Behind a skid steer bucket, the loader's hitch plate bears on two flat areas, one each side of the centreline. This part is one of them. X is measured from the centreline, Z from the ground; the frame's rear face is flat.

Neighbours:
- Frame members behind it: cross beams at Z 95.4 to 197 and Z 523.8 to 600, with 8 mm corner radii, and posts at X 228 to 291.5 and from X 571.5 outward.
- A guide stands at X 571.5, and a top lip has its underside at Z 563. The part reaches both.
- A latch ledge meets its rear face at Z 135 to 146.

Loads on this part: 17 kN pressing it against the frame in prying, and 7.2 kN of hanging weight between lip and ledge.

Keep it light, since the bucket's mass is limited. It works outdoors and steel slides on it at each hitching. Make 800 a year.

The pressing load goes straight through into the beams, so a plain plate is enough: 7.94 mm S355, laser cut, 343.5 mm wide and 459.6 mm high.

It runs from the inner post's edge to the guide, and up to the lip. Its foot stops at Z 103.4, where the lower beam's rounded corner begins, so the plate lies on flat tube right to its edge. The bottom weld runs onto the start of the curve, which falls away by 1.8 mm over a 5 mm leg, and the weld fills that.

Between the beams and posts nothing backs the plate, and there it adds little but mass. A window of 175 x 285 mm takes out 3.1 kg. It sits well above the latch ledge, whose line stays on solid plate backed by the beam. Beside the window 168.5 mm of width remains, so the hanging weight causes 7,200 / (168.5 x 7.94) = 5 MPa. The corners have a 25 mm radius, to avoid a sharp start for cracks.

It is welded to the frame and painted with it.

CAD program (CadQuery, mm):

```python
"""Mount plate. The origin is its lower inner corner; X runs outward from the centreline, Y up, and Z through the thickness."""

import cadquery as cq

T8 = 7.94
DEEP_TUBE = 101.6
TUBE_R = 8
BEAM_TOP = 197
GUIDE_X, MOUNT_X, MOUNT_TOP = 571.5, 228, 563
MOUNT_FOOT = BEAM_TOP - DEEP_TUBE + TUBE_R  # under the ledge
WINDOW_X, WINDOW_Z, WINDOW_R = (315, 490), (240, 525), 25

window = (
    cq.Workplane("XY", origin=(WINDOW_X[0] - MOUNT_X, WINDOW_Z[0] - MOUNT_FOOT, 0))
    .rect(WINDOW_X[1] - WINDOW_X[0], WINDOW_Z[1] - WINDOW_Z[0], centered=False)
    .extrude(T8)
    .edges("|Z")
    .fillet(WINDOW_R)
)

result = (
    cq.Workplane("XY")
    .rect(GUIDE_X - MOUNT_X, MOUNT_TOP - MOUNT_FOOT, centered=False)
    .extrude(T8)
    .cut(window)
)
```
